The motor shaft of a cycloidal joint drives two gear discs through caged rollers that run directly on it. Zero is the face where the rotor's hub meets the first bearing; heights run toward the output.

- Rotor hub: bore 7.80 mm, from -6 to 0, with two opposed half-round grooves of 2.03 mm centred on the bore's edge, for round keys of 2 mm by 5 mm that lie half in the shaft, from -5 to 0.
- First bearing: bore 8 mm, 0 to 6. Loose rings fill 6 to 11.15 and need a shoulder there.
- Roller cages: bore 14 mm, at 11.2 to 16.2 and 16.25 to 21.25, with 0.005 mm of play. Their centres lie 0.4 mm off the axis, on opposite sides.
- Second bearing: bore 6 mm, 21.3 to 27.3.

At peak each cage pushes with 2,200 N, each bearing with 520 N, and the rotor gives 1.6 N m. Speed is 2,400 rpm, in grease. We build 1,200 a year.

Rollers need a hard track, so the shaft is 100Cr6, turned, with its eccentrics and key seats milled, hardened through and then ground.

Both eccentrics are 13.995 mm, and the shaft gets thinner toward each end, so one cage goes on from each side. Between them a 12.4 mm waist, 0.6 mm long, gives the grinding wheel room to run out. The journals are 8.005 and 6.005 mm, a light press in the bearings. At the thin one's shoulder, 520 N at 3 mm bends the steel to only 73 MPa. At the thick one's, an undercut leaves 7.605 mm of steel, which 520 N at 8.15 mm bends to 98 MPa, still little for hardened 100Cr6.

The undercut lies at the shoulder at 11.15, 0.3 mm wide and 0.2 mm deep. Without it the stress there would be 84 MPa, but no grinding wheel can leave a sharp corner: the wheel's radius would hold off the loose ring there, which has only 0.03 mm of play. The wheel's corner is dressed to 0.2 mm or less, so that it runs out within the undercut. The undercut must not be wider: the ring is 0.5 mm thick and needs the last 0.2 mm of journal to stay centred.

The rotor's seat is 7.82 mm, for a press, and thin enough to pass the first bearing freely. Its first 1.2 mm is 7.77 mm and slides into the hub, so the two round keys find their grooves before the press begins. A 4.5 mm blind bore enters from the rotor's end.

The model, in CadQuery:

```python
"""Eccentric shaft, its output end up. The brief's zero is z = 8 here, TAIL_Z."""

import math
import cadquery as cq

EDGE = 0.3  # edge breaks and lead-ins
PRESS = 0.02  # a pressed shaft is this much over its hole
PLAY = 0.03  # a sliding shaft is this much under its hole
GEAR_PLAY = 0.005  # the same for the fits that pass the torque
END_PLAY = 0.05
JOURNAL_FIT = 0.005
NOSE_BEARING, TAIL_BEARING = (6, 17, 6), (8, 19, 6)  # 606 and 698
CAGE = (14, 20, 5)  # caged rollers, which run straight on the eccentric
ECCENTRICITY = 0.4
CAM_D = CAGE[0] - GEAR_PLAY
NOSE_Z = FLANGE_BACK = 29.3
FRONT_CAGE_Z = FLANGE_BACK - END_PLAY - CAGE[2]
REAR_CAGE_Z = FRONT_CAGE_Z - END_PLAY - CAGE[2]
CAM_Z, CAM_TOP = REAR_CAGE_Z - END_PLAY, NOSE_Z - 0.2
WAIST_D, WAIST_L = 12.4, 0.6  # between the eccentrics, where the grinding wheel runs out
JOURNAL_UNDERCUT_W, JOURNAL_UNDERCUT_DEPTH = 0.3, 0.2  # the same at the thick journal's shoulder; the wheel's corner is 0.2 or less
TAIL_Z = 8
NOSE_SHOULDER_D = 8.4
HUB_Z = TAIL_Z
SHAFT_D, SHAFT_Z, SHAFT_BORE = 7.8, 3, 4.5  # the rotor's seat, which the tail bearing passes freely
SHAFT_BORE_DEPTH, SHAFT_TOP = 12, NOSE_Z + NOSE_BEARING[2] - 0.1
SHAFT_PILOT_L = 1.2  # slides into the hub, so that the keys clock the rotor before the press begins
ROTOR_KEY_HOLE = 2.03
ROTOR_KEY_ANGLE = 60


def polar(radius, angle):
    return radius * math.cos(math.radians(angle)), radius * math.sin(math.radians(angle))


def circle_of(pcd, count, start=0):
    return [polar(pcd / 2, start + k * 360 / count) for k in range(count)]


def outline(corners):
    """The (radius, height) points of a half section; a third number chamfers that corner."""
    points = []
    for k, (r, z, *size) in enumerate(corners):
        if not size:
            points.append((r, z))
            continue
        for other in (corners[k - 1], corners[(k + 1) % len(corners)]):
            share = size[0] / math.dist((r, z), other[:2])
            points.append((r + (other[0] - r) * share, z + (other[1] - z) * share))
    return points


def section(corners):
    """A half section in the XZ plane, ready to revolve."""
    return cq.Workplane("XZ").polyline(outline(corners)).close()


JOURNAL_D, NOSE_D = TAIL_BEARING[0] + JOURNAL_FIT, NOSE_BEARING[0] + JOURNAL_FIT
ROTOR_SEAT_D, SHAFT_PILOT_D = SHAFT_D + PRESS, SHAFT_D - PLAY
JOURNAL_Z, PILOT_Z = TAIL_Z + EDGE, SHAFT_Z + SHAFT_PILOT_L
WAIST_Z = FRONT_CAGE_Z - WAIST_L / 2
CAMS = [(ECCENTRICITY, CAM_Z, WAIST_Z), (-ECCENTRICITY, CAM_TOP, WAIST_Z + WAIST_L)]  # throw, the end that the cage comes over, the other end
ROTOR_KEYS = circle_of(SHAFT_D, 2, ROTOR_KEY_ANGLE)
SHAFT_BORE_Z = SHAFT_Z + SHAFT_BORE_DEPTH
SHAFT = [
    (SHAFT_BORE / 2, SHAFT_Z, EDGE), (SHAFT_PILOT_D / 2, SHAFT_Z, EDGE), (SHAFT_PILOT_D / 2, PILOT_Z - EDGE), (ROTOR_SEAT_D / 2, PILOT_Z),
    (ROTOR_SEAT_D / 2, TAIL_Z), (JOURNAL_D / 2, JOURNAL_Z), (JOURNAL_D / 2, CAM_Z - JOURNAL_UNDERCUT_W),
    (JOURNAL_D / 2 - JOURNAL_UNDERCUT_DEPTH, CAM_Z - JOURNAL_UNDERCUT_W), (JOURNAL_D / 2 - JOURNAL_UNDERCUT_DEPTH, CAM_Z),
    (WAIST_D / 2, CAM_Z), (WAIST_D / 2, CAM_TOP),
    (NOSE_SHOULDER_D / 2, CAM_TOP), (NOSE_SHOULDER_D / 2, NOSE_Z), (NOSE_D / 2, NOSE_Z), (NOSE_D / 2, SHAFT_TOP, EDGE),
    (0, SHAFT_TOP), (0, SHAFT_BORE_Z + SHAFT_BORE / 2 / math.tan(math.radians(70))), (SHAFT_BORE / 2, SHAFT_BORE_Z)]

shaft = section(SHAFT).revolve(360, (0, 0, 0), (0, 1, 0))
for throw, lead, end in CAMS:
    cam = section([(0, lead), (CAM_D / 2, lead, EDGE), (CAM_D / 2, end), (0, end)]).revolve(360, (0, 0, 0), (0, 1, 0))
    shaft = shaft.union(cam.translate((throw, 0, 0)))

key_holes = (
    cq.Workplane("XY", origin=(0, 0, SHAFT_Z))
    .pushPoints(ROTOR_KEYS)
    .circle(ROTOR_KEY_HOLE / 2)
    .extrude(HUB_Z - SHAFT_Z)
)

result = shaft.cut(key_holes)
```
